A sprung wheel arm on an indoor robot swings about 4 degrees up and down on this part, thousands of times a day, without grease. Two are needed per robot, 400 a year.

It runs in two dry polymer bushes with a bore of 16 mm. Their outer flange faces are 52 mm apart. The arm's fork has two steel cheeks, one beyond each flange, with 8.5 mm holes. An M8 bolt passes through everything and is tightened to about 15 kN. The fork's width will be made to suit your part.

With the bolt tight, the arm must still swing freely, and the bolt itself must not turn or wear. Mop water gets here.

The bolt has to clamp something solid, or it would squeeze the cheeks onto the bush flanges. So the sleeve is longer than the 52 mm over the flanges: 52.5 mm, which leaves 0.5 mm of end play. The cheeks grip its ends and it turns with the arm.

The outside is 15.92 mm, 0.08 mm under the bush's bore. The bore is 8.5 mm for the M8 bolt. Chamfers of 0.5 mm lead the sleeve into the bushes without scraping them. On the end face that remains, the bolt presses with 15,000 N/118 mm² = 127 MPa, which the steel bears.

It is turned from stainless 303. A plated sleeve would wear through its coating where it runs, and then rust. The running face and the bore are cut in one chucking, so they are concentric.

The model, in OpenSCAD:

```openscad
// Pivot sleeve. The bolt clamps it in the arm's fork, and it turns in the two bushes of the block between the cheeks.

$fn = 96;

LEAD_IN = 0.5;
PIVOT_HOLE = 8.5;
PIVOT_END_PLAY = 0.5;
BLOCK_SIZE = [50, 48, 30];
BUSH_BORE = 16;
BUSH_T = 1;
SLEEVE_PLAY = 0.08;
SLEEVE_L = BLOCK_SIZE[0] + 2 * BUSH_T + PIVOT_END_PLAY;

SLEEVE_R = (BUSH_BORE - SLEEVE_PLAY) / 2;
SLEEVE_PROFILE = [
    [SLEEVE_R - LEAD_IN, SLEEVE_L],
    [SLEEVE_R, SLEEVE_L - LEAD_IN],
    [SLEEVE_R, LEAD_IN],
    [SLEEVE_R - LEAD_IN, 0]
];

module sleeve() {
    rotate_extrude()
        polygon(concat(SLEEVE_PROFILE, [[PIVOT_HOLE / 2, 0], [PIVOT_HOLE / 2, SLEEVE_L]]));
}

sleeve();
```
